- In each pole of a three-pole circuit breaker, this part carries the overload trip: a heated bimetal strip rises and, through it, lifts a latch.
- Datum: axis of the latch's hole, switched off; y up, z across from the pole's middle.
- Latch: hole 1.15 mm, z -3 to -1.2. Switching on lowers it by up to 4.3 mm and moves it 0.9 mm forward.
- Strip: top at y 19.0, z -3 to 3. It mustn't touch when cold. At 143 °C it has risen 1.8 mm here, and the latch must have risen 0.8.
- Guide: upright groove above the hole, 1.4 mm wide, z 3.5 to 5.7.
- A contact arm and braid move between latch and strip. The way round them ends at a rib, z -6.2.
- Pull: (4.5 N x 0.3 friction x 8.8 mm + 3 Nmm spring) / 12 mm = 1.2 N.
- 1,500,000 a year.

The strip has to lift the latch past a contact arm and a braid that block the straight line, so the part is a staple that goes round them.

- **Wire:** 1 mm stainless spring wire, bent. It needs no plating, and being round it turns freely in hole and groove as the latch swings.
- **Legs:** both point the same way, so the rod is laid in sideways in one move. The short one ends flush with the latch. The long one crosses the strip and runs 2 mm into the groove.
- **Length:** 24.5 mm between the legs leaves 0.7 mm over the cold strip with the latch fully down. Adding the latch's 0.8 makes 1.5 of the 1.8 mm available.
- **Bends:** 1.5 mm inside radius. The upper one ends 0.5 mm before the strip's edge, so a straight leg rests on the strip.
- **Strength:** lifted at the strip's far edge, 8.5 mm from the upright, the wire sees 1.2 x 8.5 / 0.098 = 104 MPa, which is little for spring wire.

The part in CadQuery (millimetres):

```python
"""Pull rod."""

import cadquery as cq

LATCH_Z = (-3, -1.2)
WIRE_BEND = 2
PULL_D = 1
PULL_Z = -5.5
PULL_L = 24.5

radius = WIRE_BEND * PULL_D
path = (
    cq.Workplane("YZ")
    .moveTo(0, LATCH_Z[1])
    .lineTo(0, PULL_Z + radius)
    .tangentArcPoint((radius, PULL_Z), relative=False)
    .lineTo(PULL_L - radius, PULL_Z)
    .tangentArcPoint((PULL_L, PULL_Z + radius), relative=False)
    .lineTo(PULL_L, -PULL_Z)
)

result = (
    cq.Workplane("XY", origin=(0, 0, LATCH_Z[1]))
    .circle(PULL_D / 2)
    .sweep(path, isFrenet=True)
)
```
